We need 700,000 cable holders a year, seven for each server cable arm. Each hooks onto a steel web 1.2 mm thick, without tools or screws.

Datum is the web's face (x = 0, outward positive) and its mid-height (y = 0). The web has three windows 12.6 mm wide: 5 mm high at y = ±9.5, and 6 mm high at y = 0.

Give the cables at least 1,150 mm² clear. A lid turns on a 3 mm pin at x = 3, y = 38.5, and needs its ears either side of your hinge, which may be 10 mm wide; the ears' radius is 3.7 mm. The shut lid's underside is at y = 40, and its outer lip hangs down to y = 31.2. Its barb comes in from outside to x = 33.5 at y = 36.5, and must hold there until a finger presses your outer wall inward.

A steel support passes below at y = -19.8; at the end of the travel the holder may rest and slide on it. Cable weight is about 3 N each. Exhaust air reaches 60 °C; V-0 is required.

Hooks, a springy wall and 700,000 a year make this a moulding, in PC-ABS V-0. It is a U, 21 mm wide, drawn along the cables' direction with 0.6° draft from the middle; two slides form the ribs.

Two hooks enter the outer windows and drop 2.2 mm behind the steel. A thin tongue then clicks into the middle window and stops the basket lifting out again.

Inside, the trough reaches from x = 3 to 30.7 and down to y = -11.5, about 1,300 mm² under the lid. The outer wall is 2.5 mm thick and is the catch's spring. A bead on it stands out to x = 35.3, so the lid's barb sits 1.8 mm under it, and pressing the wall in by that much frees the lid. The force is still to be tested.

Four outside ribs stiffen floor and wall. The middle two are deeper under the floor, down to y = -18.7. They stiffen the catch further and serve as skids on the support. Parallel sides would give the slides no draft, so each side that faces a gap between ribs tapers by 0.5°, which thins the deepest ribs from 1.8 mm inside the floor to about 1.7 mm at their edge. The two outermost sides stay flat, flush with the basket's ends, where the mould's halves form them.

CAD program (CadQuery, mm):

```python
"""Basket."""

from math import cos, radians, sin, tan
import cadquery as cq

SHEET = 1.2
PLAY = 0.2
SEAT_WINDOWS = [(9.5, 5), (0, 6), (-9.5, 5)]
BASKET_W, WALL, FLOOR_T, DRAFT = 21, 2.5, 3, 0.6
BACK_T, BACK_TOP, STEP_Y, HOLLOW = 3, 34.4, 5, 2.4
FLOOR_Y, FRONT_X, FRONT_TOP, BASKET_R = -11.5, 30.7, 39.3, 6.5
RIB_T, RIB_H, RIBS, RIB_START, RIB_TOP = 1.8, 2.5, 4, 2, 30.5
RIB_DRAFT = 0.5  # on each side that a slide forms
SKID_H = 4.2  # under the floor the two middle ribs are deeper: they stiffen the catch, and ride on the steel support at the end of the travel
BEAD, BEAD_Y = 2.1, 36.6  # the lid's barb snaps under this bead
HINGE, KNUCKLE_R, KNUCKLE_W = (3, 38.5), 3.5, 10
LID_PIN_D = 3
HOOKS_W, HOOK_T, HOOK_LEG, HOOK_Y, TONGUE_T, CLICK = 12, 2.2, 2.2, (-12, 7), 1.2, 0.8


def polar(r, angle, about=(0, 0)):
    return about[0] + r * cos(radians(angle)), about[1] + r * sin(radians(angle))


FRONT_OUT, FLOOR_OUT = FRONT_X + WALL, FLOOR_Y - FLOOR_T
LOW_X = HOLLOW + FLOOR_T
RIB_ROOT = [(FRONT_OUT - 1, RIB_TOP), (FRONT_OUT - 1, FLOOR_OUT + 1), (LOW_X + BASKET_R, FLOOR_OUT + 1), (LOW_X, HOOK_Y[0] + 1), (RIB_START, HOOK_Y[0] + 1)]  # within wall, floor and heel


def drafted(section, width, draft=DRAFT):
    """A moulded section, thickest in the parting plane at its middle."""
    return section.extrude(width / 2, taper=draft).mirror("XY", union=True)


def polygon(*points):
    return cq.Workplane("XY").polyline(points).close()


def tub(left, right, floor, top, r):
    """An upright section with its two lower corners rounded."""
    return (
        cq.Workplane("XY")
        .moveTo(left, top)
        .lineTo(left, floor + r)
        .tangentArcPoint((left + r, floor), relative=False)
        .lineTo(right - r, floor)
        .tangentArcPoint((right, floor + r), relative=False)
        .lineTo(right, top)
        .close()
    )


def hinge_cone(r, draft):
    """A round on the hinge axis, drafted both ways from the parting plane."""
    h = KNUCKLE_W / 2
    cone = cq.Solid.makeCone(r, r - h * tan(radians(draft)), h, cq.Vector(*HINGE, 0), cq.Vector(0, 0, 1))
    return cq.Workplane(obj=cone).mirror("XY", union=True)


r_out, hook_x = BASKET_R + WALL, -SHEET - PLAY

# trough: the hollow and the space above the step are cut from a rounded block
run, rise = LOW_X - BACK_T, 1.6
above = FRONT_TOP + 5
hollow = drafted(tub(LOW_X, FRONT_X, FLOOR_Y, above, BASKET_R), BASKET_W + 2, -DRAFT)
over_step = drafted(
    polygon((BACK_T - run, STEP_Y + 2 * rise), (LOW_X + run, STEP_Y - rise), (LOW_X + run, above), (BACK_T - run, above)),
    BASKET_W + 2,
    -DRAFT,
)
basket = drafted(tub(HOLLOW, FRONT_OUT, FLOOR_OUT, FRONT_TOP, r_out), BASKET_W).cut(hollow).cut(over_step)

# back and bead
basket = basket.union(
    drafted(polygon((0, STEP_Y - 0.8), (BACK_T, STEP_Y - 0.8), (BACK_T, BACK_TOP), (0, BACK_TOP)), BASKET_W)
)
basket = basket.union(
    drafted(
        polygon(
            (FRONT_OUT - 1, BEAD_Y),
            (FRONT_OUT + BEAD, BEAD_Y),
            (FRONT_OUT + BEAD, BEAD_Y + 0.5),
            (FRONT_OUT + BEAD - 1, FRONT_TOP),
            (FRONT_OUT - 1, FRONT_TOP),
        ),
        BASKET_W,
    )
)

# heel
basket = basket.union(
    drafted(
        polygon((0, HOOK_Y[0]), (LOW_X + 2, HOOK_Y[0]), (LOW_X, HOOK_Y[0] + HOOK_T), (0, HOOK_Y[0] + HOOK_T)),
        BASKET_W,
    )
)

# knuckle
basket = basket.union(hinge_cone(KNUCKLE_R, DRAFT)).union(
    drafted(
        polygon(
            (PLAY, HINGE[1]),
            (PLAY, BACK_TOP - 4),
            (BACK_T - PLAY, BACK_TOP - 4),
            polar(KNUCKLE_R - 0.3, -25, HINGE),
        ),
        KNUCKLE_W,
    )
)

# two hooks drop into the web's outer windows, and the tongue's barb clicks into the middle one
for y in HOOK_Y:
    top, back = y + HOOK_T - 0.1, hook_x - HOOK_T
    arm = polygon((back, y), (1, y), (1, top), (back, top))
    leg = polygon((back, y - HOOK_LEG), (hook_x, y - HOOK_LEG), (hook_x, top), (back, top))
    basket = basket.union(drafted(arm, HOOKS_W).union(drafted(leg, HOOKS_W)))
root, tip = HOOK_Y[0] + 1, SEAT_WINDOWS[1][1] / 2 - 2 * PLAY
tongue = polygon((0, root), (TONGUE_T, root), (TONGUE_T, tip), (0, tip))
barb = polygon((-CLICK, tip), (-CLICK, tip - 0.6), (CLICK, tip - 5.4), (CLICK, tip))
basket = basket.union(drafted(tongue, HOOKS_W).union(drafted(barb, HOOKS_W)))

# ribs
pitch = (BASKET_W - RIB_T) / (RIBS - 1)
r_rib, r_root = r_out + RIB_H, r_out - 1
# the slides' fingers fill the gaps between the ribs: one slide draws down, the other out from the wall.
# They widen outwards from level with the trough's inside, so the ribs taper wherever they stand free
half, flare = (pitch - RIB_T) / 2, 10 * tan(radians(RIB_DRAFT))
fingers = [
    cq.Workplane(plane)
    .workplane(offset=-40)
    .polyline([(inside, z - half + flare), (outside, z - half - flare), (outside, z + half + flare), (inside, z + half - flare)])
    .close()
    .extrude(80)
    for plane, inside, outside in (("YZ", FLOOR_Y + 10, FLOOR_Y - 10), ("XZ", FRONT_X - 10, FRONT_X + 10))
    for z in [(i + 1 - RIBS / 2) * pitch for i in range(RIBS - 1)]
]
for i in range(RIBS):
    x, y = FRONT_OUT + RIB_H, FLOOR_OUT - (SKID_H if 0 < i < RIBS - 1 else RIB_H)
    rib = (
        cq.Workplane("XY")
        .workplane(offset=i * pitch - BASKET_W / 2)
        .moveTo(RIB_START + BASKET_R, y)
        .lineTo(x - r_rib, y)
        .tangentArcPoint((x, y + r_rib), relative=False)
        .lineTo(x, RIB_TOP)
        .lineTo(*RIB_ROOT[0])
        .lineTo(RIB_ROOT[1][0], RIB_ROOT[1][1] + r_root)
        .tangentArcPoint((RIB_ROOT[1][0] - r_root, RIB_ROOT[1][1]), relative=False)
        .lineTo(*RIB_ROOT[2])
        .lineTo(*RIB_ROOT[3])
        .lineTo(*RIB_ROOT[4])
        .lineTo(RIB_START, FLOOR_OUT)
        .close()
        .extrude(RIB_T)
    )
    for finger in fingers:
        rib = rib.cut(finger)
    basket = basket.union(rib)

# lid pin hole, widening towards both ends
basket = basket.cut(hinge_cone((LID_PIN_D + PLAY) / 2, -DRAFT))

result = basket
```
